- Datum: the motor's front face, z away from the motor.
- Motor: NEMA 17, four M3 on a 31 mm square, pilot Ø22 × 2.
- Coupling: Ø16, z = 2.3 to 16, then Ø9 to the bearings. Its set screw is turned from -x at z = 12.8.
- Two angular-contact bearings, 6 × 17 × 6, z = 18.5 to 30.5. A Ø34 cap with four M2.5 screws on a Ø28 circle, at 45° to x, presses on their outer rings with the floor of a recess 1 mm deep, and must not touch this part.
- Housing: cavity 43 mm square, corners to Ø54.3; recess Ø47 with its floor at z = 17 and its rim at 19.7.
- Barrel: bore Ø35, end face at z = 20, clamps this part into the housing.
- Sensor board, 7 mm wide, back at x = 12.55, two M2 screws at z = 5 and 14. Its ribbon passes at y = 5.
- Job: hold a strut's screw against 500 N both ways, in line with motor and barrel.
- 120 a year.

Everything here depends on one axis, so bearing seat, barrel pilot and the face that meets the barrel are turned in a single chucking from 6061-T6. The motor's register follows from the other end, and then the eight sides are milled. So is the rim: it is four arcs between corners that reach Ø52.2, where no lathe tool can follow it.

The seat is Ø17.01 and 10.2 mm deep. The 12 mm bearing pair stands out by 1.8 mm, which leaves the cap something to press on. Below it a shoulder, open to Ø14, carries the outer ring on 73 mm². With 1,200 N of clamping and 500 N of load that is 23 MPa.

A Ø17.5 room lets the coupling turn, and a Ø4 side hole lets a key reach its set screw. The rim is Ø46.9 and 3 mm thick. It fills the housing's recess and stands 0.3 mm proud, so the barrel clamps the block and nothing else. The motor screws' heads sink 4 mm, below the barrel's face.

A flat 7.2 mm wide seats the sensor board, with a 6 mm slot beside it for the ribbon.

CAD program (FreeCAD, mm):

```python
"""Bearing block. The motor's front face, the brief's datum, lies at z = 88 here."""

import math
import FreeCAD as App
import Part
from FreeCAD import Vector

BOX = 51
BOX_Z = (47, 108)
CAVITY = 43
MOTOR_Z = 88
MOTOR_BOLT = 15.5
MOTOR_PILOT_D = 22
MOTOR_PILOT_H = 2
BEARING, BEARING_PLAY, BEARING_Z = (6, 17, 6), 0.01, 106.5  # 706 angular contact
COLLAR_Z = BEARING_Z + 2 * BEARING[2]
BLOCK_FLATS, BLOCK_DIAGONAL = CAVITY - 0.2, 51.4
BLOCK_FLANGE_D, BLOCK_FLANGE_T, BLOCK_PILOT_D, BLOCK_PILOT_H, BLOCK_NOSE_D = 47, 3, 35, 3, 34
BLOCK_SHOULDER_D, BLOCK_SHOULDER_T, BLOCK_SINK, BLOCK_ROOM_D, BLOCK_KEY_D = 14, 2, 4, 17.5, 4
LOCK_RECESS = 1
LOCK_ROOF = 3
LOCK_GAP = 0.8
LOCK_M = 2.5
LOCK_PCD = 28
LOCK_DEPTH = 7
LOCK_Z = (COLLAR_Z - LOCK_RECESS, COLLAR_Z + LOCK_ROOF)
SET_SCREW_Z = (92.8, 100.8)
LIMIT_SEAT_X = 12.55
LIMIT_SEAT_W = 7.2
BOARD_M = 2
LIMIT_SCREW_Z = (93, 102)
LEAD_Y, LEAD_WAY_W, LEAD_WAY_X, LEAD_WAY_Z = 5, 6, 14, 106.5  # the limit board is the brief's sensor board; its ribbon crosses the rim here
TAP_DRILL = {2: 1.6, 2.5: 2.05, 3: 2.5, 4: 3.3, 5: 4.2, 6: 5}
CLEAR = {2.5: 2.9, 3: 3.4, 4: 4.5, 5: 5.5, 6: 6.6}
SINK_D = {2.5: 5, 3: 6, 6: 11}
X, Z = Vector(1, 0, 0), Vector(0, 0, 1)


def turned(points):
    """Revolves an outline of (radius, z) about z."""
    outline = [Vector(radius, 0, z) for radius, z in points]
    return Part.Face(Part.makePolygon(outline + outline[:1])).revolve(Vector(0, 0, 0), Z, 360)


def tapped(m, depth, point):
    """Blind tapped hole down from a point: the thread, and the tap drill's run-out below it."""
    thread = Part.makeCylinder(m / 2, depth, point, -Z)
    return thread.fuse(Part.makeCylinder(TAP_DRILL[m] / 2, depth + m / 2, point, -Z))


def octagon(flats, diagonal):
    """The corners of a square with cut corners."""
    a, b = flats / 2, diagonal / math.sqrt(2) - flats / 2
    return [App.Rotation(Z, turn).multVec(Vector(a, s * b, 0)) for turn in range(0, 360, 90) for s in (-1, 1)]


face, top, nose, r = BOX_Z[1], LOCK_Z[0] - LOCK_GAP, BLOCK_NOSE_D / 2, BLOCK_PILOT_D / 2 - 0.03
flange, pilot, rim = face - BLOCK_FLANGE_T, face + BLOCK_PILOT_H, BLOCK_FLANGE_D / 2 - 0.05
seat, shoulder, room = (BEARING[1] + BEARING_PLAY) / 2, BEARING_Z - BLOCK_SHOULDER_T, BLOCK_ROOM_D / 2
register, step = MOTOR_PILOT_D / 2 + 0.02, MOTOR_Z + MOTOR_PILOT_H + 0.3

corners = octagon(BLOCK_FLATS, BLOCK_DIAGONAL)
block = Part.Face(Part.makePolygon(corners + corners[:1])).extrude(Vector(0, 0, face - MOTOR_Z))
block.translate(Vector(0, 0, MOTOR_Z))
block = block.fuse(turned([(0, flange), (rim, flange), (rim, face), (r, face), (r, pilot), (nose, pilot + 1),
                           (nose, top - 0.4), (nose - 0.4, top), (0, top)])).removeSplitter()
block = block.cut(turned([(0, MOTOR_Z), (register + 0.4, MOTOR_Z), (register, MOTOR_Z + 0.4), (register, step), (room, step), (room, shoulder),
                          (BLOCK_SHOULDER_D / 2, shoulder), (BLOCK_SHOULDER_D / 2, BEARING_Z), (seat, BEARING_Z),
                          (seat, top - 0.4), (seat + 0.4, top), (0, top)]))

for x in (-MOTOR_BOLT, MOTOR_BOLT):
    for y in (-MOTOR_BOLT, MOTOR_BOLT):
        block = block.cut(Part.makeCylinder(CLEAR[3] / 2, face - MOTOR_Z, Vector(x, y, MOTOR_Z)))
        block = block.cut(Part.makeCylinder(SINK_D[3] / 2, BLOCK_SINK, Vector(x, y, face - BLOCK_SINK)))

for angle in range(45, 360, 90):
    point = App.Rotation(Z, angle).multVec(Vector(LOCK_PCD / 2, 0, top))
    block = block.cut(tapped(LOCK_M, LOCK_DEPTH, point))

# seat of the limit board
block = block.cut(Part.makeBox(BOX, LIMIT_SEAT_W, top - MOTOR_Z, Vector(LIMIT_SEAT_X, -LIMIT_SEAT_W / 2, MOTOR_Z)))

# way for its lead
left, right, way_top = LEAD_Y - LEAD_WAY_W / 2, LEAD_Y + LEAD_WAY_W / 2, top + LEAD_WAY_W
a, b = Vector(LEAD_WAY_X, left, LEAD_WAY_Z), Vector(LEAD_WAY_X, right, LEAD_WAY_Z)
c, d = Vector(LEAD_WAY_X, right, way_top), Vector(LEAD_WAY_X, left, way_top)
way = Part.Wire([
    Part.Arc(a, Vector(LEAD_WAY_X, LEAD_Y, LEAD_WAY_Z - LEAD_WAY_W / 2), b).toShape(),
    Part.LineSegment(b, c).toShape(),
    Part.LineSegment(c, d).toShape(),
    Part.LineSegment(d, a).toShape(),
])
block = block.cut(Part.Face(way).extrude(Vector(BOX, 0, 0)))

for z in LIMIT_SCREW_Z:
    block = block.cut(Part.makeCylinder(BOARD_M / 2, BOX, Vector(0, 0, z), X))

# the key reaches the hub's set screw here
block = block.cut(Part.makeCylinder(BLOCK_KEY_D / 2, BOX, Vector(0, 0, SET_SCREW_Z[1]), -X))

result = block.removeSplitter()
Part.show(result)
```
